This is the stiff base inside a round stool cushion. Datum: the flat top of the steel carrier beneath it.

- Carrier: four arms 40 mm wide, at right angles, inside a band 324 mm across. A boss 34 mm across stands 7.7 mm up in the middle, with a 13.8 mm pin to 10.7 mm.
- Four M6 screws come up through the arms at 110 mm radius, into bought nuts with 7.7 mm barrels and 6 mm prongs, driven in from above.
- A 0.5 mm dust cloth lies between carrier and board.
- On top: soft padding. The finished seat is 394 mm across, and its edge must feel soft.
- A 1 mm cover is pulled round and stapled underneath, outside the band; staple crowns are 0.65 mm thick, legs 8 mm.
- Air must escape when someone sits.
- Load 1,110 N, up to 100 mm off centre.
- 2,000 a year.

Staples and pronged nuts both want wood, so I choose 12 mm plywood, cut on a router. It holds the 6 mm prongs and the 8 mm staple legs without either breaking through.

At 372 mm across, it leaves about 10 mm all round for padding over the edge. Underneath, a rebate runs from 326 mm diameter to the rim, 1.65 mm deep: the cover's 1 mm plus the staple's 0.65. Cover and staples then lie flush, and the cloth stays flat, provided that the cover's spare fabric is notched out under the board: a pleat left in lies three layers deep and stands 2 mm proud. The edge where the cover turns under is rounded to 3 mm, so that it doesn't cut the fabric.

A 44 mm centre hole clears the boss by 5 mm all round, and the pin stays below the board's top. Four 8 mm holes take the nuts. Four more at 70 mm radius, between the arms, let the padding breathe. The router cuts everything from the underside in one setting.

CAD program (FreeCAD, mm):

```python
"""Board. Z = 0 is its underside, 0.5 mm above the carrier's top, as the cloth lies between; +Z is up."""

import math

import FreeCAD as App
import Part
from FreeCAD import Vector

SEAT_SCREWS = 4
SEAT_SCREW_R = 110
COVER_T = 1
BOARD_D, BOARD_T, BOARD_ROUND = 372, 12, 3  # the foam's skirt pads its edge
BOARD_HOLE, AIR_HOLE_R, CENTRE_HOLE = 8, 70, 44  # for the tee nuts, to let the foam breathe, and for the boss
STAPLE_T = 0.65
REBATE_D, REBATE_H = 326, COVER_T + STAPLE_T  # takes the cover's edge and its staples, so that the cloth lies flat

board = Part.makeCylinder(BOARD_D / 2, BOARD_T - REBATE_H, Vector(0, 0, REBATE_H))
bottom_edge = min(board.Edges, key=lambda e: e.CenterOfMass.z)
board = board.makeFillet(BOARD_ROUND, [bottom_edge])
board = board.fuse(Part.makeCylinder(REBATE_D / 2, REBATE_H))

holes = [Part.makeCylinder(CENTRE_HOLE / 2, BOARD_T)]
for radius, start in ((SEAT_SCREW_R, 0), (AIR_HOLE_R, 180 / SEAT_SCREWS)):
    for i in range(SEAT_SCREWS):
        angle = math.radians(start + i * 360 / SEAT_SCREWS)
        position = Vector(radius * math.cos(angle), radius * math.sin(angle), 0)
        holes.append(Part.makeCylinder(BOARD_HOLE / 2, BOARD_T, position))

board = board.cut(holes)

result = board
Part.show(result)
```
